- Job: carries the left end of a gantry's beam and leads its cables up, out of harm's way. 60 a year.
- Datum: the middle of its foot. It stands on a base plate with a 150 mm square opening; a head plate lies on top, 2,445 mm up, with a cable window 150 wide and 160 deep, its middle 14 mm behind the datum.
- A brace 178 mm wide meets the front up to 582 mm. A 200 mm rib stands mid-back; gussets meet the sides at the top.
- On the back, centred at 400 mm, sits a connector plate 160 mm square, held by four M5 at ±68 mm. Seven leads come through it side by side, the outermost 42 mm off centre and up to 11 mm thick.
- An M8 earth screw goes below that plate.
- Load at the top: 4.1 kN down; 9 kN along the beam in an emergency stop.
- Indoors, coolant mist.

The column must be stiff both ways and hollow for the leads, so I saw it from square tube in S235: 203.2 mm with a 6.35 mm wall. Inside it measures 190.5 mm, so the whole head window opens into it.

The emergency stop decides the strength. 9 kN at 2,445 mm, with no help from the head, gives 22 kN m at the foot and about 70 MPa, well under the 235 MPa yield.

One round hole of 96 mm, made with a hole saw, lets the leads in. The outermost one reaches 42 + 5.5 = 47.5 mm from the middle, so it just passes. Round it are four M5 threads in the wall. That outermost lead carries power and lies only 0.5 mm from the hole's side, where a sharp sawn edge would chafe it. So both the hole's edges, outside and inside the wall, are rounded to 1 mm.

The M8 earth thread is at 250 mm, between the rib's top at 200 and the connector plate's lower edge at 320. The threads and the earth's seat are masked when the welded column is painted.

The part in FreeCAD (millimetres):

```python
"""Cable column."""

import FreeCAD as App
import Part
from FreeCAD import Vector


def grid(xs, ys):
    return [(x, y) for x in xs for y in ys]


def both(size):
    return (-size, size)


def shifted(points, dx, dy):
    return [(x + dx, y + dy) for x, y in points]


TUBE = 203.2
COLUMN_WALL = 6.35
COLUMN_L = 2445
INLET_Z = 400
INLET_HOLE = 96
INLET_EDGE = 1  # rounding of the hole's edges: the outermost lead passes them by 0.5
INLET_SCREWS = grid(both(68), both(68))
EARTH_Z = 250  # the M8 earth thread, below the connector plate
INLET_TAPS = shifted(INLET_SCREWS, 0, INLET_Z)


def cut(shape, points, d, depth, plane):
    """Round holes from a plane, along its normal."""
    normal = plane.Rotation.multVec(Vector(0, 0, 1))
    holes = [Part.makeCylinder(d / 2, depth, plane.multVec(Vector(x, y, 0)), normal) for x, y in points]
    return shape.cut(holes)


def rounded_bar(w, h, radius, length):
    bar = Part.makeBox(w, h, length, Vector(-w / 2, -h / 2, 0))
    corners = [e for e in bar.Edges if e.BoundBox.ZLength > length / 2]
    return bar.makeFillet(radius, corners)


def make_column():
    outer = rounded_bar(TUBE, TUBE, 2 * COLUMN_WALL, COLUMN_L)
    inside = TUBE - 2 * COLUMN_WALL
    return outer.cut(rounded_bar(inside, inside, COLUMN_WALL, COLUMN_L))


column = make_column()
back = App.Placement(Vector(0, TUBE / 2, 0), App.Rotation(Vector(1, 0, 0), 90))
column = cut(column, [(0, INLET_Z)], INLET_HOLE, COLUMN_WALL, back)
column = cut(column, INLET_TAPS, 5, COLUMN_WALL, back)
column = cut(column, [(0, EARTH_Z)], 8, COLUMN_WALL, back)
inlet_edges = [
    e for e in column.Edges
    if isinstance(e.Curve, Part.Circle) and abs(e.Curve.Radius - INLET_HOLE / 2) < 0.01
]
column = column.makeFillet(INLET_EDGE, inlet_edges)

result = column
Part.show(result)
```
